- One of two side plates that hang a crane hook's crosshead from the axle of a rope sheave, 60 a year.
- Datum: the axle's centre. The axle is 59.98 mm in diameter and does not turn.
- 340 mm below it is the crosshead's trunnion, 49.9 mm in diameter, which rocks 15° each way in the strap.
- The hoist can pull 49 kN, shared by both straps.
- An 8 mm keeper plate lies on the strap's outer face and grips a slot in the axle. Its centre is 40 mm from the axle's centre, and its two M10 screws are 60 mm apart.
- The two straps must match, or the hook hangs askew.
- Outdoor-grade corrosion protection; the block knocks against bunker walls.

A plain tension link is enough: a bar of 15 mm S355, 120 mm wide and 470 mm long, laser-cut with 15 mm corner radii. Both holes are then bored in one set-up, so that their 340 mm spacing is the same on every strap.

Each strap carries 24.5 kN. The weakest section is beside the axle: (120 − 60) × 15 = 900 mm², which gives 27 N/mm². Below the trunnion, 30 mm of plate resists tearing out; two shear planes of 30 × 15 mm give 27 N/mm² again. The margin is for jerks and knocks.

The keeper's two M10 threads sit 40 mm below the axle. The axle pulls on the upper rim of its hole, so the threads stay away from that bearing zone. The section through them is 100 × 15 mm, wider than the one beside the axle. The holes are chamfered on the inner face to lead in axle and trunnion.

The part in build123d (millimetres):

```python
"""Strap, lying flat: the origin is the axle's centre on the inner face, x points down to the trunnion and z outward to the keeper."""

from build123d import *

LEAD_IN = 1
PIVOT_D = 60
KEEPER_W = 34
KEEPER_SCREWS = 60
KEEPER_BITE = 7
KEEPER_OFF = PIVOT_D / 2 - KEEPER_BITE + KEEPER_W / 2
STRAP_W, STRAP_T, STRAP_TOP, STRAP_FOOT = 120, 15, 75, -395
CROSSHEAD_Z = -340
TRUNNION_D = 50
SIDES = (-1, 1)
FROM_LEFT = (Align.MIN, Align.CENTER)


def holes(d, places):
    with Locations(*places):
        Hole(d / 2)


def rims(builder, d, *heights):
    """The circular edges of that diameter, at those heights or at any."""
    circles = builder.edges().filter_by(GeomType.CIRCLE)
    return [e for e in circles if abs(2 * e.radius - d) < 1e-3 and (not heights or any(abs(e.arc_center.Z - z) < 1e-3 for z in heights))]


with BuildPart() as strap:
    with BuildSketch():
        with Locations((-STRAP_TOP, 0)):
            RectangleRounded(STRAP_TOP - STRAP_FOOT, STRAP_W, STRAP_T, align=FROM_LEFT)
    extrude(amount=STRAP_T)
    Hole(PIVOT_D / 2)
    holes(TRUNNION_D, [(-CROSSHEAD_Z, 0)])
    chamfer(rims(strap, PIVOT_D, 0) + rims(strap, TRUNNION_D, 0), LEAD_IN)
    holes(10, [(KEEPER_OFF, s * KEEPER_SCREWS / 2) for s in SIDES])

result = strap.part
```
